The mains units of a candy machine sit behind an opening in its back, next to a hinged service door. Design the screwed cover for that half.

Datum: machine centre line, mid-height of the opening, rear face. The cover's side is -x.

- The opening is 420 mm high and ends at a post at x = -385. Rails above and below have M4 threads at x = -30 and -340, y = ±220.
- The service door's free edge is at x = 1.5. Its lock cam swings behind this cover, at mid-height, 18.8 mm in from the rear face and reaching to x = -11.5. It must hold there.
- On the lower rail, centred at y = -229, are a mains inlet (x = -250, 50 x 23 mm) and a switch (x = -195, 29 mm across). Both stay accessible.
- Along the upper and lower edge of the opening runs a door stop, 12 mm high, 18 mm in from the rear face.
- About 80 W of heat must get out; fingers must not get in. An 80 mm fan at the vents in the left wall moves the air.
- An earth strap with an M4 ring lug comes from the machine's floor.

Indoors. 300 a year.

A flat sheet screwed on the rails is cheapest, and 1.5 mm DC01 makes it stiff enough and easy to earth. It is cut by laser and powder coated. The coat insulates it from the rails, so the earth strap needs an M4 stud, left bare, on the inner face at x = -345, y = -120. The program does not draw this stud; it must be welded on before coating.

The plate is 378.5 x 456 mm and overlaps each rail by 18 mm. It stops at x = -1.5, which leaves a 3 mm gap to the door. That edge is folded inward to give the cam something to hold. The flange ends 18 mm in from the rear face, so the cam passes it with 0.8 mm to spare and hooks 8.5 mm past it. It runs to y = ±196, which leaves 2 mm to the door stops. At ±204 its ends would overlap them by 6 mm with no play, and a fold slightly too deep would hold the cover off the rails. At the post a 5 mm slit stays open.

Twelve slots, 100 x 5 mm, open about 5,900 mm² for the heat, and 5 mm is too narrow for a finger. The slots rely on the fan: 80 W at a 10 K rise takes 6.6 l/s, which an 80 mm fan can move and which passes the slots at 1.1 m/s. A notch of 101 x 15 mm in the lower edge clears inlet and switch, so both stay in place when the cover comes off.

CAD program (build123d, mm):

```python
"""Electrics cover. Its outer face lies on z = 0, 1.5 mm outside the machine's rear face; z runs into the machine and y up from mid-height of the opening. The constants give heights from the ground."""

import math
from build123d import *

Z = Vector(0, 0, 1)
CLEAR = {3: 3.4, 4: 4.5, 5: 5.5, 6: 6.6, 8: 9.0, 12: 13.0}


def middle(span):
    return (span[0] + span[1]) / 2


def size(span):
    return span[1] - span[0]


T = 1.5
FOLD = 18  # depth of doors and of the flanges round them
LIP = 12  # height of the door stops on the rails
POST_X = 385
SERVICE_GAP_Z = (160, 580)
VENT_W = 5
ELECTRICS_COVER_X = (5 - POST_X, -1.5)
ELECTRICS_SCREWS = [(x, z) for x in (-340, -30) for z in (SERVICE_GAP_Z[0] - 10, SERVICE_GAP_Z[1] + 10)]
INLET_AT, SWITCH_AT = (-250, 141), (-195, 141)  # on the bottom rail


def strip(path, t=T):
    """The section of a folded sheet: one face follows the path, and the metal lies to its left. A third number is a fold's inside radius."""
    points = [Vector(p[0], p[1]) for p in path]
    ways = [(b - a).normalized() for a, b in zip(points, points[1:])]
    sides = []
    for out in (0, t):
        edges, here = [], points[0] + Z.cross(ways[0]) * out
        for corner, given, u, v in zip(points[1:], path[1:], ways, ways[1:]):
            hand = math.copysign(1, u.cross(v).Z)
            r = (given[2] if len(given) > 2 else t) + t * (hand > 0)
            centre = corner - u * r * math.tan(math.radians(u.get_angle(v)) / 2) + Z.cross(u) * r * hand
            arc = [centre - Z.cross(w) * (r * hand - out) for w in (u, (u + v).normalized(), v)]
            edges += [Edge.make_line(here, arc[0]), Edge.make_three_point_arc(*arc)]
            here = arc[2]
        sides.append([*edges, Edge.make_line(here, points[-1] + Z.cross(ways[-1]) * out)])
    ends = [Edge.make_line(p, p + Z.cross(w) * t) for p, w in ((points[0], ways[0]), (points[-1], ways[-1]))]
    return Face(Wire([*sides[0], *sides[1], *ends]))


def outline(points):
    return Face(Wire.make_polygon(points))


def rounded_block(xs, ys, r):
    with BuildSketch() as shape:
        with Locations((middle(xs), middle(ys))):
            RectangleRounded(size(xs), size(ys), r)
    return shape.sketch


def sweep_along(face, plane, span, mode=Mode.ADD):
    """Extrudes a section that is drawn on a plane, from one distance off that plane to another."""
    extrude(plane.offset(span[0]) * face, size(span), dir=plane.z_dir, mode=mode)


def pierce(points, way, d, depth):
    """Round holes from each point along a way."""
    add([Solid.make_cylinder(d / 2, depth, Plane(Vector(p), z_dir=way)) for p in points], mode=Mode.SUBTRACT)


def flange(a, b, height, t=T, relief=2):
    """Folds up the edge a-b of a plate that lies on z = 0, to the left of that edge; a relief frees each end."""
    a, b, back = Vector(a), Vector(b), 2 * t + 1
    plane = Plane(a, x_dir=Z.cross(b - a), z_dir=b - a)
    sweep_along(outline([(0, 0), (back, 0), (back, t), (0, t)]), plane, (-relief, (b - a).length + relief), Mode.SUBTRACT)
    sweep_along(strip([(0, height), (0, 0), (back, 0)], t), plane, (0, (b - a).length))


def louvres(x):
    with BuildSketch() as openings:
        with Locations((x, 0)):
            with GridLocations(130, 14, 2, 6):
                SlotOverall(100, VENT_W)
    extrude(openings.sketch, T, mode=Mode.SUBTRACT)


with BuildPart() as cover:
    centre, half, edge = middle(SERVICE_GAP_Z), size(SERVICE_GAP_Z) / 2, ELECTRICS_COVER_X[1]
    extrude(rounded_block(ELECTRICS_COVER_X, (-half - 18, half + 18), 3), T)
    flange((edge, LIP + 2 - half), (edge, half - LIP - 2), FOLD + T)  # the service door's cam locks behind it; its ends stay 2 clear of the door stops
    louvres(middle(ELECTRICS_COVER_X))
    pierce([(x, z - centre) for x, z in ELECTRICS_SCREWS], Z, CLEAR[4], T)
    extrude(rounded_block((INLET_AT[0] - 28, SWITCH_AT[0] + 18), (-half - 30, INLET_AT[1] + 16 - centre), 3), T, mode=Mode.SUBTRACT)

result = cover.part
```
